Close the open end of a spring can that balances a robot's arm, and guide the rod that passes through.
- Can: bore 222 mm; its rim is a ring 264 mm outside, 222.4 mm inside and 15 mm thick, with eight M8 threads on a 247 mm circle.
- Rod: 32 mm, sliding about 110 mm in a lined bush of 36 mm outside and 20 mm length.
- Three nested springs with mean diameters of 188, 136 and 97 mm push outward on the part's inner face with up to 57 kN together, more than half of it from the largest.
- With the arm upright, an eye on the rod comes within 30 mm of the rim.
- The springs already push with about 34 kN when the can is closed, in a press.
- Card dust, indoors; 60 a year.

This is a lid under 57 kN with a bearing in its middle. Eight M8 screws take 57 / 8 = 7.1 kN each, about 200 MPa.

The eye limits the outside: an 18 mm flange leaves 12 mm of air. A spigot 3 mm high makes the middle 21 mm thick, which also houses the full 20 mm bush. Across a diameter, half the load acts on a lever of about 28 mm between springs and screws: 28,500 x 28 / 15,900 = 50 MPa on average. The bore raises that locally, and S355 has room for it.

The spigot is 221.5 mm, 0.9 mm under the ring's bore, with a 1 mm lead. It finds its place in the press without jamming and still centres the rod closely enough, to 0.45 mm. The flange matches the ring's 264 mm.

All of it is round, so it is turned from S355, with the 36 mm bore and the spigot running true to each other. Eight 9 mm holes are drilled in a jig, and the part is painted.

One hazard stands: the springs never push with less than about 34 kN, so the lid flies off if its screws are undone outside a press. The outer face therefore carries a warning, stamped before painting in letters 6 mm high: SPRINGS UNDER LOAD on one side of the rod, OPEN ONLY IN A PRESS on the other. Both lines lie 80 mm from the rod's axis, clear of the eye and the screw heads. The letters are 0.4 mm deep where the part is 21 mm thick, which raises the bending stress by about 4%.

CAD program (CadQuery, mm):

```python
"""Balancer gland."""

import math
import cadquery as cq

LEAD = 1
CLEAR = {8: 9}
CAN_PLATE = 18
CAN_BORE = 222
COLLAR_D = 264
WARNING = [("SPRINGS UNDER LOAD", -80), ("OPEN ONLY IN A PRESS", 80)]  # each line and its y on the outer face: the springs push with 34 kN or more
LETTER, LETTER_STEP, STROKE, STAMPED = (4, 6), 5.5, 0.8, 0.4  # width and height; pitch; width and depth of a stroke
STROKES = {"A": "1793 46", "D": "178621", "E": "9713 46", "G": "971365", "I": "82", "L": "713", "N": "1739", "O": "17931",
           "P": "17964", "R": "179643", "S": "974631", "U": "7139", "Y": "752 95"}  # from key to key of a number pad with 7, 8, 9 on top


def lettering(words):
    """A sketch of a line of letters, centred on the origin."""
    across, up = ((size - STROKE) / 2 for size in LETTER)
    line = cq.Sketch()
    for k, letter in enumerate(words):
        middle = (k - (len(words) - 1) / 2) * LETTER_STEP
        for path in STROKES.get(letter, "").split():
            spots = [(middle + ((int(key) - 1) % 3 - 1) * across, ((int(key) - 1) // 3 - 1) * up) for key in path]
            for (ax, ay), (bx, by) in zip(spots, spots[1:]):
                length = math.hypot(bx - ax, by - ay) + STROKE
                angle = math.degrees(math.atan2(by - ay, bx - ax))
                line = line.push([((ax + bx) / 2, (ay + by) / 2)]).rect(length, STROKE, angle)
    return line.reset().clean()


# collar
gland = (
    cq.Workplane("XY")
    .circle(COLLAR_D / 2)
    .extrude(CAN_PLATE)
    .faces("<Z").edges().chamfer(2)
    .faces(">Z").edges().chamfer(0.5)
)

# spigot
gland = (
    gland.faces(">Z").workplane()
    .circle((CAN_BORE - 0.5) / 2)
    .extrude(3)
    .faces(">Z").edges().chamfer(LEAD)
)

# bore
gland = (
    gland.faces(">Z").workplane()
    .hole(36)
    .edges(cq.selectors.RadiusNthSelector(0)).chamfer(0.5)
)

# bolt circle
gland = (
    gland.faces("<Z").workplane(origin=(0, 0, 0))
    .polarArray(247 / 2, 22.5, 360, 8)
    .hole(CLEAR[8])
)

for words, y in WARNING:
    outer_face = cq.Plane(origin=(0, y, 0), xDir=(1, 0, 0), normal=(0, 0, -1))
    letters = cq.Workplane(outer_face).placeSketch(lettering(words)).extrude(-STAMPED)
    gland = gland.cut(letters)

result = gland
```
